Twenty of these pins are needed a year, one for each prosthetic ankle. The pin joins the actuator to the frame and is symmetrical about its middle. Needle rollers for a 10 mm shaft run directly on the middle 10 mm of its length. A spring-mounted fork with 9.98 mm bores grips it from 6.55 to 8.5 mm each side of the middle. Beyond the fork, each end floats in a hardened frame cup with an 8.85 mm bore, from 9 to 13.2 mm from the middle. The ends must be free to move about 0.4 mm every way and then rest on the cups, which take most of the load: up to 3.7 kN in walking and 6.3 kN in a stumble. The needles are greased.

The needles have no inner ring, so the pin is their raceway. That calls for 100Cr6, hardened and ground to 10 mm. The same diameter presses into the fork's 9.98 mm bores.

The ends are 8 mm in diameter. In the 8.85 mm cups they can move 0.43 mm before they touch. The pin is 26 mm long, which leaves 0.2 mm to each cup's floor.

In a stumble each end carries up to 3.15 kN, about 10.9 mm from the middle. With the load spread over 10 mm of needles, the middle sees 26 Nm, or 270 MPa, which is low for this steel. A short taper from 10 to 9.5 mm leads the pin into the fork and ends 0.2 mm short of the cup, and tapered tips lead the ends into the cups. Every feature is round, so the part is turned and then ground.

CAD program (CadQuery, mm):

```python
"""Upper pin. The needles run on its middle, and its ends meet the stop cups."""

import cadquery as cq

LEAF_W = 17
UPPER_PIN_D = 10
UPPER_PIN_L = 26
TRUNNION_D = 8
TRUNNION = [(UPPER_PIN_D, LEAF_W / 2 - 0.1), (9.5, LEAF_W / 2 + 0.3), (TRUNNION_D, LEAF_W / 2 + 0.3), (TRUNNION_D, UPPER_PIN_L / 2 - 0.5), (7, UPPER_PIN_L / 2)]
UPPER_PIN = [(d, -z) for d, z in TRUNNION[::-1]] + TRUNNION


def half_section(outer):
    """What a turned shape is revolved from."""
    closing = [(0, outer[-1][1]), (0, outer[0][1])]
    return cq.Workplane("XZ").polyline([(d / 2, z) for d, z in [*outer, *closing]]).close()


pin = half_section(UPPER_PIN).revolve(360, (0, 0, 0), (0, 1, 0))

result = pin
```
